- The outer wall of a washing machine, between its base and its tub.
- Datum: the base's rim is z = 0; x and y start at the centre of its round end.
- Base rim: a half round of 227 mm radius, running on to a square end at x = 617 with 22 mm corners. Its wall is 3 mm thick, and panels raised by 2.5 mm run up its front and nose. Its back is open from x = -18 to 537. Two 4.8 mm screws come up through it at (-40, 218.5) and (571, 222).
- Tub: its flange lies on the wall's top edge at z = 563 and can press with 750 N. The bowls inside reach y = ±220 and x = 609 there.
- A frame's skirt hangs over the top 7 mm, with 237 mm of inside radius.
- Rear cover: four 4.2 mm screws at x = 8 and 516, z = 68 and 468; it seats at y = 246.
- Splashes and detergent.
- 200,000 a year.

This is a tall sleeve that mostly has to stay straight. Moulded PP won't rust and brings its bosses with it. The wall is 2.4 mm thick. Round a perimeter of about 2.4 m, 750 N gives only 0.13 MPa, and 0.17 MPa at the foot, where the base's open back leaves 1.85 m to stand on. So stiffness counts and not strength.

The sleeve widens upward by 0.6°, from 227 to 233 mm of radius, so that it leaves the core and still clears the bowls. Panels raised by 2.5 mm on the front and nose break up the flat wall and stay inside the frame's skirt.

At the foot a sill, 16 mm wide and 19 mm at the square end, turns inward. It rests on the base's rim and spans the opening at the back. Eight lugs, 24 mm long and 8 mm deep, hang from it. Six drop inside the rim and locate the wall; the two at the back, at x = 157 and 383, hang in the opening, locate nothing and can be left out. The screws hold the wall at either end of that opening, so two are enough. At the back, four bosses reach out to the cover's plane. They are about 18 mm long below and 14 mm above, because the wall leans.

The part in build123d (millimetres):

```python
"""Cabinet. The brief's datum lies at (-203, 0, 262) here: on the pulsator's axis, at the height of the rim."""

import functools
import math
from build123d import *

WALL, THIN_WALL = 3, 2.4
DRAFT = 1.5
DEEP_DRAFT = 0.8
RIB_ROOT = 2.4
PILOT = {3.5: 2.8, 4.2: 3.4, 4.8: 3.9, 6.3: 5}  # thread-forming screws in plastic
PULSATOR_AT = (-203, 0)
NOSE_R, BILGE_R, END_X, END_R = 224.5, 50, 411, 22
BELLY_Z, RIM_Z = 22, 262  # heights
PANEL_RISE = 2.5
SIDE_PANELS = [(-193, -93), (0, 101), (197, 300)]
NOSE_PANELS = [(-25, 25), (47, 70), (-70, -47)]
SCALLOPS = [(-243, 218.5), (368, 222)]
TOP_Z, TUB_DRAFT, SILL_W = 825, 0.6, 16
COVER_SCREWS = [(x, z) for x in (-195, 313) for z in (330, 730)]
COVER_Y = 246


def tan(angle):
    return math.tan(math.radians(angle))


def polar(radius, angle, centre=(0, 0)):
    return centre[0] + radius * math.cos(math.radians(angle)), centre[1] + radius * math.sin(math.radians(angle))


def outline(corners, radius=0):
    """A closed outline through corners (u, v) or (u, v, radius)."""
    face = Face(Wire.make_polygon([c[:2] for c in corners]))
    face = face if face.normal_at().Z > 0 else Face(Wire.make_polygon([c[:2] for c in corners[::-1]]))
    for corner in corners:
        if r := corner[2] if len(corner) > 2 else radius:
            face = face.fillet_2d(r, [face.vertices().sort_by_distance(corner[:2])[0]])
    return face


def rectangle(x0, x1, y0, y1, radius=0, grow=0):
    return outline([(x0 - grow, y0 - grow), (x1 + grow, y0 - grow), (x1 + grow, y1 + grow), (x0 - grow, y1 + grow)], radius and max(radius + grow, 0.5))


def drafted(face, z0, z1, angle=DRAFT, edge=0):
    """The outline drawn from z0, where it has its true size, to z1, narrowing by the draft. edge rounds the far end."""
    face = face if face.normal_at().Z > 0 else -face
    prism = Solid.extrude_taper(face, (0, 0, abs(z1 - z0)), angle) if angle else Solid.extrude(face, (0, 0, abs(z1 - z0)))
    if edge:
        prism = prism.fillet(edge, prism.faces().sort_by(Axis.Z)[-1].edges())
    return (prism if z1 > z0 else prism.mirror(Plane.XY)).translate((0, 0, z0))


def turned(profile, at=(0, 0), start=0, end=360):
    """A profile of (radius, z) or (radius, z, corner radius), revolved about an upright axis."""
    return Solid.revolve(Plane.XZ * outline(profile), end - start, Axis.Z).rotate(Axis.Z, start).translate((*at, 0))


def peg(d, z0, z1, at=(0, 0), angle=0):
    """A round boss or hole, d across at z0, narrowing by the draft toward z1."""
    return turned([(0, z0), (d / 2, z0), (d / 2 - abs(z1 - z0) * tan(angle), z1), (0, z1)], at)


def pilot(screw, mouth_z, end_z, at=(0, 0)):
    """The cored hole that a thread-forming screw cuts its way into."""
    return peg(PILOT[screw] + 0.1, mouth_z, end_z, at, 0.5)


def rib(a, b, root_z, tip_z, thick=RIB_ROOT, angle=1):
    """A straight drafted rib from a to b."""
    length, way = math.dist(a, b), math.degrees(math.atan2(b[1] - a[1], b[0] - a[0]))
    return drafted(rectangle(0, length, -thick / 2, thick / 2), root_z, tip_z, angle).rotate(Axis.Z, way).translate((*a, 0))


def lying(solid):
    """Turns a feature that is drawn along z, with outlines in (x, z) and its heights as -y, to face the back."""
    return Plane.XZ * solid


def common(a, b):
    return a.intersect(b).solids()


def cut(*solids):
    add(list(solids), mode=Mode.SUBTRACT)


def join(*solids):
    add(list(solids))


RIM_FLARE = (RIM_Z - BELLY_Z - BILGE_R) * tan(DEEP_DRAFT)


def cabinet_plan(radius, end_x, corner=0):
    """The machine's plan: a half round about the pulsator, and a square end."""
    x = PULSATOR_AT[0]
    with BuildSketch() as plan:
        with BuildLine():
            Polyline((x, -radius), (end_x, -radius), (end_x, radius), (x, radius))
            ThreePointArc((x, radius), (x - radius, 0), (x, -radius))
        make_face()
        if corner:
            fillet(plan.vertices().group_by(Axis.X)[-1], corner)
    return plan.face()


def panel_zones(inset, z0, z1, back=True):
    """Where the wall stands out as raised panels. They widen upward."""
    spread = (z1 - 15) * tan(0.6) - inset
    far = NOSE_R + 40
    zones = [rectangle(a, b, -far, -165, grow=spread) for a, b in SIDE_PANELS]
    zones += [rectangle(a, b, 165, far, grow=spread) for a, b in SIDE_PANELS[1:] if back]
    for a, b in NOSE_PANELS:
        corners = [polar(r, 180 + angle, PULSATOR_AT) for r, angle in ((165, a), (far, a), (far, b), (165, b))]
        zones.append(Face(outline(corners).outer_wire().offset_2d(spread, Kind.INTERSECTION)))
    return [drafted(zone, z1, z0, 0.6) for zone in zones]


def cabinet_y(z):
    return NOSE_R + RIM_FLARE + (z - RIM_Z) * tan(TUB_DRAFT)


@functools.cache
def cabinet_form(inset):
    """The cabinet as a solid body. The base's raised panels run on up its front and nose."""
    top, bottom = TOP_Z + 4 * inset, RIM_Z + inset
    r = cabinet_y(top) - inset
    sleeve = lambda rise: drafted(cabinet_plan(r + rise, END_X + r - NOSE_R, END_R + r - NOSE_R - RIM_FLARE), top, bottom, TUB_DRAFT)
    raised = sleeve(PANEL_RISE)
    return sleeve(0).fuse(*[s for zone in panel_zones(inset, RIM_Z - 5, TOP_Z + 20, back=False) for s in common(raised, zone)]).solid()


def cabinet_lugs():
    """Where the lugs stand, and which way each lies. Six locate the cabinet in the base's rim; the two at the back hang in its opening."""
    r, x = cabinet_y(RIM_Z) - WALL - 1.5, END_X + RIM_FLARE - WALL - 1.5
    return [*[((x0, s * r), 0) for x0 in (-46, 180) for s in (-1, 1)], *[((x, s * 130), 90) for s in (-1, 1)],
            *[(polar(r - 0.3, a, PULSATOR_AT), a + 90) for a in (144, 216)]]


r = cabinet_y(RIM_Z)
lugs = [(polar(-12, way, at), polar(12, way, at)) for at, way in cabinet_lugs()]
with BuildPart() as cabinet:
    add(cabinet_form(0))
    join(*[lying(peg(10, -cabinet_y(z) + 1, -COVER_Y, (x, z), 1)) for x, z in COVER_SCREWS], *[rib(a, b, RIM_Z + 1, RIM_Z - 8, RIB_ROOT) for a, b in lugs])
    cut(cabinet_form(THIN_WALL), drafted(cabinet_plan(r - SILL_W, END_X - SILL_W, END_R), RIM_Z - 1, RIM_Z + 4, 0))
    join(*[peg(9.4, RIM_Z + 1, RIM_Z + 18, at, 0.6) for at in SCALLOPS])
    cut(*[pilot(4.8, RIM_Z, RIM_Z + 19, at) for at in SCALLOPS], *[lying(pilot(4.2, -COVER_Y, -cabinet_y(z) - 0.2, (x, z))) for x, z in COVER_SCREWS])

result = cabinet.part
```
